- **Function:** carries a magnetic tape sensor below and a laser scanner's bracket above, at one end of a driverless truck.
- **Datum:** sensor's centre, x outward, y across; z = 0 is the top of the steel base plate.
- **Sensor:** 28 x 170 mm, M4 threads at (0, ±70), 12 mm deep. Its top face must be at z = 6. No magnetic material within 30 mm of it.
- **Base plate:** M4 threads at (-17, ±128) and (26, ±250). An opening of 88 x 230 mm keeps its steel 30 mm from the sensor all round.
- **Scanner bracket:** flat foot on top, over the sensor's screws and the inner base screws; M5 screws at (-4, ±138). Scanner 0.6 kg.
- **To be cleared:** 4 mm upright braces at y = ±180 to ±184, reaching out to x = 6; a cable at (-10, ±200); the sensor's own cable, which rises at (0, ±173).
- **Room:** bumper's inner face at x = 59 and y = ±321, corner radius 81; wheel housings end at x = -41. A battery slides over at z = 15.
- **Volume:** 400 a year.

Steel this close would disturb the sensor, so the plate is 5052 aluminium. Loads are small; thickness follows from the screws. At 6 mm the plate gives the bracket's M5 screws 6 mm of thread and takes a full M4 countersink.

It stands on 6 mm spacers, which puts its underside, and so the sensor's top, at z = 6. Its top is at z = 12, and a battery passing at z = 15 has 3 mm to spare.

All six M4 holes are countersunk. Several heads lie under the bracket's foot, and the battery travels above, so none may stand proud.

The outline is 85 × 640 mm, 1 mm inside the bumper, with 80 mm corner radii to match. On each side a notch 48 mm wide and 37 mm deep lets the brace and the two cables through. The shape is flat, so it is laser-cut, then countersunk, tapped and coated.

The model, in CadQuery:

```python
"""End deck. Aluminium, since the tape sensor hangs under it.

The origin is at the truck's centre, 464 inward from the sensor's; z = 0 is the deck's underside, 6 above the base plate.
"""

import cadquery as cq

END_X = 525
SKIN = 2
BAND_R = 81
BAND_Y = 240
FRAME_X, BASE_Y = END_X - SKIN, BAND_Y + BAND_R
DECK_X = 437
DECK_T = 6
DECK_NOTCH = (474, 158, 206)
DECK_SCREWS = [(x, s * y) for s in (-1, 1) for x, y in ((447, 128), (490, 250))]
TAPE_X = 464
TAPE_PITCH = 140
SCREEN_SCREW = (460, 138)
SIGNS = (1, -1)
CLEAR = {3: 3.4, 4: 4.5, 5: 5.5, 6: 6.6, 8: 9, 10: 11}
SINK = {d: round(2.24 * d, 2) for d in (4, 6)}  # ISO 10642

TAPE_SCREWS = [(TAPE_X, s * TAPE_PITCH / 2) for s in SIGNS]
SCREEN_SCREWS = [(SCREEN_SCREW[0], s * SCREEN_SCREW[1]) for s in SIGNS]

deep, near, far = DECK_NOTCH
notches = (
    cq.Workplane("XY", origin=(DECK_X, 0, 0))
    .pushPoints([(0, s * (near + far) / 2) for s in SIGNS])
    .box(deep - DECK_X, far - near, DECK_T, centered=(False, True, False))
    .edges("|Z and >X")
    .fillet(3)
)
deck = (
    cq.Workplane("XY", origin=(DECK_X, 0, 0))
    .box(FRAME_X - 1 - DECK_X, 2 * (BASE_Y - 1), DECK_T, centered=(False, True, False))
    .edges("|Z and >X")
    .fillet(BAND_R - 1)
    .cut(notches)
    .copyWorkplane(cq.Workplane("XY", origin=(0, 0, DECK_T)))
    .pushPoints(SCREEN_SCREWS)
    .hole(5)
    .pushPoints(DECK_SCREWS + TAPE_SCREWS)
    .cskHole(CLEAR[4], SINK[4], 90)
)

result = deck
```
